When the user of a pipe cutter relaxes the hand, this pawl must keep the toothed blade from springing back. Datum: the pawl's pivot pin, 5.9 mm; x toward the grip, y up.

- Blade: 3 mm thick, pivot at (−33, 44.5), radial tooth faces between radii 44 and 47 mm, 8° apart. The held face runs from (5.7, 23.5) to (8.3, 22.1) and pushes down with 2.8 kN.
- A fixed 3 mm pin at (−27.2, −11.7) may limit the inward swing.
- A light spring presses down from above, about 9 mm in front of the pivot.
- For release, the end of the lever's floor comes from the grip side at (4.8, −7.5). It must touch only after 8° of lever, and then lift the pawl clear.
- Width 7 mm at the pivot, 2.2 mm of it for the spring. A coil begins at x = −32.7.
- 50,000 a year, little oil, dust.

The pawl works as a short strut between tooth and pin. Its tip, rounded to 1 mm, stands about 23 mm from the pivot. The tooth's push passes about 4.5 mm to the jaw side of the pin, and so turns the pawl further into the teeth.

I blank it from 4 mm 16MnCr5, wider than the blade so that the whole tooth face bears, and case harden it. The tip and eye need a hard skin, while the core stays tough for the shocks.

A tail reaches forward to the fixed pin, which stops the pawl from swinging in too far. The spring presses on the tail's upper edge. Below the pivot the outline has a heel, about 1 mm from the lever's floor; at that radius 1 mm is the 8° of free travel asked for.

The neck under the tip is only about 4 mm wide and the load bends it as well as pressing it, so I want it tested at 2.8 kN.

The model, in FreeCAD:

```python
"""Holding pawl."""

import FreeCAD as App
import Part
from FreeCAD import Vector

HOLDING_EYE = 6.1
HOLDING_T = 4
HOLDING_PAWL = [(5.2, 26.7, 1), (5.8, 15.5, 4), (-6.9, 3.3, 7), (-7.6, -1, 1.5), (-29.9, -7.9, 1), (-28.6, -10, 1), (3.25, -9.6, 1), (4.3, -5.8, 0.5),
                (7.2, -3.4, 6.5), (7.2, 10, 6), (9.8, 16.5, 2.5)]


def blank(corners, thickness):
    """A flat blank with rounded corners."""
    points = [Vector(x, y, -thickness / 2) for x, y, radius in corners]
    outline = Part.makePolygon(points + points[:1])
    body = Part.Face(outline).extrude(Vector(0, 0, thickness))
    for x, y, radius in corners:
        corner = Vector(x, y, 0)
        edge = min(body.Edges, key=lambda e: e.CenterOfMass.distanceToPoint(corner))
        body = body.makeFillet(radius, [edge])
    return body


corners = HOLDING_PAWL
thickness = HOLDING_T
eye = HOLDING_EYE

hole = Part.makeCylinder(eye / 2, thickness, Vector(0, 0, -thickness / 2))
result = blank(corners, thickness).cut(hole)
Part.show(result)
```
